- Separates oil from air in the reservoir of a hydraulic knee damper, and takes up the oil that the rod displaces.
- Datum: the ledge round the reservoir's mouth.
- Reservoir below: 31 mm across, 11 mm deep, bottom corner radius 4 mm. It must always keep some oil.
- Above the ledge: a recess 33.4 mm across. The cap leaves a 1 mm gap over the ledge and must seal there.
- The cap's air chamber opens at 25 mm, with a 4 mm radius.
- Motion: 6.2 ml in and out at full knee bend, less at every step.
- Air at 5 to 15 bar, with nearly the same pressure in the oil.
- ISO VG 15 mineral oil, −10 to 40 °C.
- Yearly need: 3,000.

Pressure is nearly equal on both sides, so the wall needs to be flexible rather than strong. Stretching at every step would tire it. I make it a cup that hangs in the reservoir and is pushed flat by the rising oil.

The cup is 30.8 mm across and hangs 9 mm below the ledge. With its 4 mm corner it holds about 6.4 ml, measured outside, so 6.2 ml just flattens it. The wall is 0.8 mm. Below the cup 2 mm of depth stays free for reserve oil.

The rim doubles as the cap's seal. It is 33.1 mm across and 1.25 mm thick in a 1 mm gap, a squeeze of 20%. NBR suits mineral oil, and the open cup moulds over a plain core.

The model, in build123d:

```python
"""Bladder, with its open end up. The origin lies on its axis, 30 mm above the ledge, which is at RIM_Z."""

from build123d import *

RIM_Z = -30
RESERVOIR_D = 31
RESERVOIR_R = 4
RESERVOIR_Z = -41
CAP_PILOT = (RESERVOIR_D + 2.4, -29)
BLADDER_D, BLADDER_WALL, BLADDER_RIM, OIL_RESERVE = RESERVOIR_D - 0.2, 0.8, (CAP_PILOT[0] - 0.3, 1.25), 2


def half(outline):
    """The half section of a turned piece."""
    with BuildSketch(Plane.XZ) as section:
        with BuildLine():
            for a, b in zip(outline, [*outline[1:], outline[0]]):
                ends = (a[0] / 2, a[1]), (b[0] / 2, b[1])
                if len(b) > 2:
                    RadiusArc(*ends, b[2])
                elif ends[0] != ends[1]:
                    Line(*ends)
        make_face()
    return section.sketch


inner, outer, floor, top, r = BLADDER_D - 2 * BLADDER_WALL, BLADDER_D, RESERVOIR_Z + OIL_RESERVE, RIM_Z + BLADDER_RIM[1], RESERVOIR_R
with BuildPart() as bladder:
    revolve(half([(0, floor), (outer - 2 * r, floor), (outer, floor + r, -r), (outer, RIM_Z), (BLADDER_RIM[0], RIM_Z), (BLADDER_RIM[0], top), (inner, top),
                  (inner, floor + r), (outer - 2 * r, floor + BLADDER_WALL, r - BLADDER_WALL), (0, floor + BLADDER_WALL)]), Axis.Z)

result = bladder.part
```
